300 a year of these: the fixed pivot of a robot arm's elbow, which also leads vacuum from the lower link to the upper. Zero is its seat on the lower link; angles are from the hose pipe.

- Lower link: 8 mm socket, 6.8 mm deep; six M2.5 screws from below on a 14 mm circle from 30°; a 2 mm dowel at radius 7.5 mm, 180°.
- Hose pipe: 2 mm outside, leaving sideways at z = -4.5 mm, joined vacuum-tight.
- Bearings: two of 20 × 32 × 7 mm with a 2.5 mm spacer, from 0 to 16.5 mm. The pair may be up to 0.5 mm narrower and must still be clamped from above.
- Pulley: 10 mm bore, presses on the inner rings, top at 30 mm; 2 mm dowel at radius 7.5 mm, 0°; held by an M10 × 0.75 nut, 3 mm high.
- Top, at 33 mm: a 4 × 7 × 2.5 mm bearing over a 4 × 7 × 2 mm seal.

Load: 5 N m of tilt, 25 N down. Clean air.

One turned piece does three jobs: pivot, pulley mount and vacuum pipe. Stainless 304 can be brazed, so the hose pipe is brazed into a side port against a shoulder. The journal is ground afterwards, since the heat could move it.

The 20 mm journal ends at 15.7 mm, 0.8 mm below the bearings' top. Even the narrowest pair stands 0.3 mm proud, so the pulley always clamps the rings and never the post.

Above it a 9.98 mm stem carries the pulley and the nut's thread, with an 8.8 mm relief where the thread ends. Its top is bored 7 mm, 4.5 mm deep, for the small bearing and seal.

The vacuum bore is 4.5 mm, and narrows to 3.2 mm low down, where the 8 mm spigot needs its wall.

Tilt of 5 N m gives about 7 MPa at the seat, and 4 × 5000 / (6 × 14) = 240 N on the worst screw.

The post has no shoulder under the bearings: their inner rings stand on the lower link, so the nut's pull goes through the six screws too. Tighten the nut to 3 N m: it then pulls with about 3 / (0.2 × 0.010) = 1500 N, or 250 N a screw, which makes 490 N on the worst. The screws, at 0.5 N m, clamp with about 0.5 / (0.2 × 0.0025) = 1000 N each, so the seat stays shut.

CAD program (FreeCAD, mm):

```python
"""Elbow post. Here z = 0 lies 8 mm below its seat on the lower link, which is at POST_SEAT."""

import math
import FreeCAD as App
import Part
from FreeCAD import Vector

PITCH = {2: 0.4, 2.5: 0.45, 3: 0.5, 4: 0.7, 5: 0.8, 6: 1, 8: 1, 10: 1}
FIT = 0.03
SHIM_T = 0.5
GAP = 0.5
TUB_H = 21
LID_T = 2.5
LINK_PITCH = TUB_H + LID_T + GAP
POST_CIRCLE = 14
JOINT_BEARING = (20, 32, 7)
POST_SEAT = 8
HUB_PILOT = 1
HUB_TOP = LINK_PITCH + HUB_PILOT  # the next link lands on the hub, so its height owes nothing to the bearings' widths
RINGS_TOP, POST_NIP = HUB_TOP - SHIM_T, 0.8  # the inner rings stand proud of their post even with the narrowest pair
POST_TOP, POST_SPIGOT, POST_FOOT, POST_STUB, POST_DOWEL_R, NUT_TOP = RINGS_TOP - POST_NIP, 8, 1.5, 10, 7.5, 17
VACUUM_BORE = 4.5
POST_BORE = 3.2
POST_BORE_Z = 3.3
FEED_BEARING, FEED_SEAL = (4, 7, 2.5), (4, 7, 2)  # each feedthrough turns in a ball bearing, over a lip seal
FEED_POCKET = FEED_BEARING[2] + FEED_SEAL[2]
STUB_D = 2
STUB_WALL = 0.3
STUB_HOLE = 2.05
STUB_FOOT = 2
STUB_Z = 3.5
STUB_ANGLE = 150
STUB_BORE = STUB_D - 2 * STUB_WALL
ELBOW_TOP = LINK_PITCH + NUT_TOP
POST_RELIEF = (8.8, ELBOW_TOP - 6.5, ELBOW_TOP - 5)
PLUS_X = Vector(1, 0, 0)
PLUS_Z = Vector(0, 0, 1)
MINUS_Z = Vector(0, 0, -1)


def polar(radius, angle):
    return radius * math.cos(math.radians(angle)), radius * math.sin(math.radians(angle))


def bolt_circle(d, count, start=0):
    return [polar(d / 2, start + 360 * k / count) for k in range(count)]


def half_section(*corners):
    """The section of a turned piece, from corners (diameter, z) or (diameter, z, chamfer)."""
    points = [Vector(c[0] / 2, 0, c[1]) for c in corners]
    outline = []
    for i, (corner, point) in enumerate(zip(corners, points)):
        if len(corner) == 3:
            for neighbour in (points[i - 1], points[(i + 1) % len(points)]):
                along = neighbour - point
                outline.append(point + along * (corner[2] / along.Length))
        else:
            outline.append(point)
    return Part.Face(Part.makePolygon(outline + outline[:1]))


def drilled(points, facing, d, depth):
    """Holes with their mouths at the points; facing points out of the work."""
    return [Part.makeCylinder(d / 2, depth, point, facing * -1) for point in points]


def tapped(points, facing, size, depth, drill_depth=None):
    return (drilled(points, facing, size, depth)
            + drilled(points, facing, size - PITCH[size], drill_depth or depth + 2 * PITCH[size]))


POST_SCREWS = bolt_circle(POST_CIRCLE, 6, -STUB_ANGLE)


def seal_pocket(top, depth):
    """The corners of the pocket for a lip seal, from its mouth to the bore under it."""
    return (FEED_SEAL[1], top, 0.2), (FEED_SEAL[1], top - depth), (VACUUM_BORE, top - depth)


def stub_socket(radius, z):
    """A port toward +x, with the shoulder against which its stub is brazed."""
    mouth = [Vector(radius, 0, z)]
    return drilled(mouth, PLUS_X, STUB_HOLE, radius - STUB_FOOT) + drilled(mouth, PLUS_X, STUB_BORE, radius)


def post_section(*head):
    """A hollow post from its spigot up."""
    spigot = POST_SPIGOT - FIT
    return half_section((0, POST_FOOT), (spigot, POST_FOOT, 0.3), (spigot, POST_SEAT), (JOINT_BEARING[0], POST_SEAT, 0.3), (JOINT_BEARING[0], POST_TOP, 0.3), *head,
                        (VACUUM_BORE, POST_SEAT + 2), (POST_BORE, POST_SEAT + 2), (POST_BORE, POST_BORE_Z), (0, POST_BORE_Z))


stub, (relief_d, relief_foot, relief_top) = POST_STUB - 0.02, POST_RELIEF
section = post_section((stub, POST_TOP), (stub, relief_foot), (relief_d, relief_foot), (relief_d, relief_top), (stub, relief_top), (stub, ELBOW_TOP, 0.5),
                       *seal_pocket(ELBOW_TOP, FEED_POCKET))
post = section.revolve(Vector(0, 0, 0), PLUS_Z, 360)

holes = stub_socket(POST_SPIGOT / 2, STUB_Z)
holes += tapped([Vector(x, y, POST_SEAT) for x, y in POST_SCREWS], MINUS_Z, 2.5, 7)
holes += drilled([Vector(POST_DOWEL_R, 0, POST_TOP)], PLUS_Z, 2, 3.5)
holes += drilled([Vector(-POST_DOWEL_R, 0, POST_SEAT)], MINUS_Z, 2, 3.5)
for hole in holes:
    post = post.cut(hole)

result = post.removeSplitter()
Part.show(result)
```
